Fingers and cables must be kept out of the belt drive on the side of a robot wrist. The drive stands on a plate whose edge is the line drawn round five circles, given as x, y and radius from the pitch axis: (0, 0, 50), (−100, 20, 12), (−117, −55, 37), (52, −78, 14) and (52, −30, 14) mm. Above the plate's face a Ø92 ring on the axis rises 33 mm, and the highest pulley reaches 49.3 mm. Three M3 studs end at 50 mm, at (−41, −54), (39, −76) and (−60, 15). Two 20 mm blanking plugs snap into 3 mm side walls, one at y −54 and 23 mm up on the right, one at x −94 and 32 mm up in front. It meets only knocks, indoors, at one piece a year.

For a single hood of this outline a mould or a press tool is out of the question, so it is hollowed from 6061 plate and painted. It follows the plate's edge, and the joint runs flush all round.

The walls are 3 mm, as the plugs ask. That leaves 1 mm round the Ø92 ring. The ceiling rests on the studs at 50 mm, 0.7 mm above the highest pulley, and brings the outside to 53 mm. The tightest inside corner has a radius of 9 mm, so a 16 mm cutter can reach the floor of the 50 mm pocket.

The outer top edge is rounded to 6 mm with the piece turned over. Against the square inside corner this leaves 1.8 mm of metal at the thinnest point, enough for knocks. Three countersunk holes meet the studs and keep the face free of screw heads.

The part in FreeCAD (millimetres):

```python
"""Pitch cover. The plate's face, from which it rises, lies at z = 72."""

import math
import FreeCAD as App
import Part
from FreeCAD import Vector

DOWN = Vector(0, 0, -1)
RIGHT = Vector(1, 0, 0)
FRONT = Vector(0, -1, 0)
CLEAR = {2: 2.4, 2.5: 2.9, 3: 3.4, 4: 4.5, 5: 5.5, 6: 6.6}
CASE_LOBES = [(0, 0, 50), (-100, 20, 12), (-117, -55, 37), (52, -78, 14), (52, -30, 14)]  # x along the case's lower edge, y, radius
CASE_Z = (72, 125)
CASE_WALL = 3
CASE_PLUGS = [((CASE_LOBES[-1][0] + CASE_LOBES[-1][2], -54, 95), RIGHT), ((-94, CASE_LOBES[2][1] - CASE_LOBES[2][2], 104), FRONT)]  # where they sit and face
CASE_SCREWS = [(-41, -54, CASE_Z[1]), (39, -76, CASE_Z[1]), (-60, 15, CASE_Z[1])]


def slab(face, span):
    """Extrudes a face in the XY plane along z, from the low to the high end of the span."""
    low, high = sorted(span)
    return face.translated(Vector(0, 0, low)).extrude(Vector(0, 0, high - low))


def belt(lobes):
    """The outline round circles (x, y, radius) that are listed anticlockwise."""
    lines = []
    for (x0, y0, r0), (x1, y1, r1) in zip(lobes, lobes[1:] + lobes[:1]):
        t = math.atan2(y1 - y0, x1 - x0) - math.acos((r0 - r1) / math.hypot(x1 - x0, y1 - y0))
        a, b = [Vector(x + r * math.cos(t), y + r * math.sin(t), 0) for x, y, r in ((x0, y0, r0), (x1, y1, r1))]
        lines.append((a, b, t))
    edges = []
    for (a, b, t), (c, _, u), (x, y, r) in zip(lines, lines[1:] + lines[:1], lobes[1:] + lobes[:1]):
        middle = t + (u - t) % (2 * math.pi) / 2
        edges.append(Part.LineSegment(a, b).toShape())
        edges.append(Part.Arc(b, Vector(x + r * math.cos(middle), y + r * math.sin(middle), 0), c).toShape())
    return Part.Face(Part.Wire(edges))


def hole(d, spots, way, depth, sink=None):
    """Cutters for drilled holes from the spots along the way, countersunk at 90 degrees to the diameter sink."""
    r = d / 2
    cutters = []
    for p in spots:
        spot = Vector(*p)
        if sink:
            mouth = sink / 2
            cone = Part.makeCone(mouth, r, mouth - r, spot, way)
            drill = Part.makeCylinder(r, depth - (mouth - r), spot + way * (mouth - r), way)
            cutters.append(cone.fuse(drill))
        else:
            cutters.append(Part.makeCylinder(r, depth, spot, way))
    return cutters


part = slab(belt(CASE_LOBES), CASE_Z)
part = part.makeFillet(6, [e for e in part.Edges if e.CenterOfMass.z > CASE_Z[1] - 0.01])
part = part.cut(slab(belt([(x, y, r - CASE_WALL) for x, y, r in CASE_LOBES]), (CASE_Z[0], CASE_Z[1] - CASE_WALL)))
cutters = hole(CLEAR[3], CASE_SCREWS, DOWN, CASE_WALL, sink=6.8)
for spot, way in CASE_PLUGS:
    cutters += hole(20, [spot], way * -1, CASE_WALL)
for cutter in cutters:
    part = part.cut(cutter)

result = part
Part.show(result)
```
